- One of four rods on which an oven's window glass floats, so that springs can lay it on its gasket.
- Distances are from the rod's seat on a door beam. Behind the seat are 2.5 mm of sheet and an M6 nut 4 mm high.
- A steel holder, 2.5 mm thick with a slot 9 mm wide, slides on the rod. At rest its near face is at 24.3 mm. It must stop after 4 mm toward the beam and 3 mm away from it.
- A coil spring of 13 mm inside diameter sits between seat and holder, and needs guiding. It pushes with about 30 N at rest.
- The outer stop is a washer 1.6 mm thick under an M6 lock nut 7 mm high, with a nylon insert.
- Glass and holders weigh 10.1 kg and hang on the two upper rods, 50 N each.
- Near glass below 250 °C. 2,000 a year.

The rod must guide a spring, carry a sliding holder and set both ends of its travel. Turned from 10 mm hexagon bar, one piece does all of it, and a spanner can tighten it.

The hexagon is left standing for 20.3 mm from the seat. Its corners measure 11.5 mm and guide the 13 mm spring, and its end stops the holder after 4 mm. Then comes a journal 8 mm across, up to 29.8 mm. The washer seats on its shoulder and stops the holder 3 mm the other way. Both stops are therefore cut into the rod and need no setting.

The holder's weight acts up to 28.6 mm from the beam: 50 × 28.6 = 1,430 N·mm. The 4.6 mm thread relief alone would see about 150 MPa, so the hexagon's end is drawn tight on the beam and carries the moment on its face.

Both ends are M6 and 9 mm long. The outer one's thread is full up to 8.3 mm. Washer and nylon-insert nut would take 8.6 mm, 0.3 mm too much, and the insert bears only about 120 °C. The stop nut's designer is therefore asked for an all-metal M6 lock nut 6 mm high, DIN 980 V, in stainless A2: 1.6 + 6 = 7.6 mm. The relief takes the first 2 mm, so 5.6 mm of the nut is on full thread, its locking end included. Stainless can seize on stainless, so this thread gets nickel anti-seize before the nut goes on. Stainless 304, passivated, needs no plating beside the hot glass.

The part in FreeCAD (millimetres):

```python
"""Glass rod. M6 into the beam below z = 0, then a hexagon that guides the spring, a journal for the holder, and M6 for the stop nut"""

import math

import FreeCAD as App
import Part
from FreeCAD import Vector

GLASS_Y = -112
DOOR_Y = -170
DOOR_T = 1.5
GLASS_T = 12.7
GLASS_PAD_T = 1.5
BEAM_H = 15
HOLDER_T = 2.5
GLASS_OUT, GLASS_IN = 4, 3  # float of the glass on its rods
SHIELD_T = 0.5
BEAM_Y = DOOR_Y + DOOR_T + BEAM_H
ROD_Y = BEAM_Y + SHIELD_T
HOLDER_Y = GLASS_Y - GLASS_T - GLASS_PAD_T  # rear face of the holders
SPRING_L = HOLDER_Y - HOLDER_T - ROD_Y
ROD_AF, ROD_SHOULDER, ROD_STOP = 10, SPRING_L - GLASS_OUT, SPRING_L + HOLDER_T + GLASS_IN
SPIGOT_L, RELIEF_D, RELIEF_W = 9, {6: 4.6, 8: 6.6}, 2  # threaded ends: length, relief diameter for each thread size, relief width; this rod uses M6
LEAD_IN = 0.3


def turned(*profile):
    """Revolves a profile of (r, z) about the z axis."""
    points = [Vector(r, 0, z) for r, z in profile]
    face = Part.Face(Part.makePolygon(points + points[:1]))
    return face.revolve(Vector(0, 0, 0), Vector(0, 0, 1), 360)


def hexagon(flats, span):
    """A hexagon on the z axis, its corners chamfered at both ends."""
    low, high, corner = min(span), max(span), 0.6 * flats
    radius = flats / 2 / math.cos(math.radians(30))
    angles = [math.radians(60 * i) for i in range(6)]
    points = [Vector(radius * math.cos(a), radius * math.sin(a), low) for a in angles]
    prism = Part.Face(Part.makePolygon(points + points[:1])).extrude(Vector(0, 0, high - low))
    return prism.common(turned((0, low), (0.48 * flats, low), (corner, low + 0.07 * flats), (corner, high - 0.07 * flats), (0.48 * flats, high), (0, high)))


def spigot(shoulder, way, d=6):
    """Profile of a threaded end with its relief, from the tip to the shoulder."""
    root = RELIEF_D[d] / 2
    steps = ((0, SPIGOT_L), (root, SPIGOT_L), (d / 2, SPIGOT_L - 0.7), (d / 2, RELIEF_W), (root, RELIEF_W), (root, 0))
    return [(r, shoulder + way * length) for r, length in steps]


rod = turned(*spigot(0, -1), (4, 0), (4, ROD_STOP - LEAD_IN), (4 - LEAD_IN, ROD_STOP), *spigot(ROD_STOP, 1)[::-1])

result = rod.fuse(hexagon(ROD_AF, (0, ROD_SHOULDER))).removeSplitter()
Part.show(result)
```
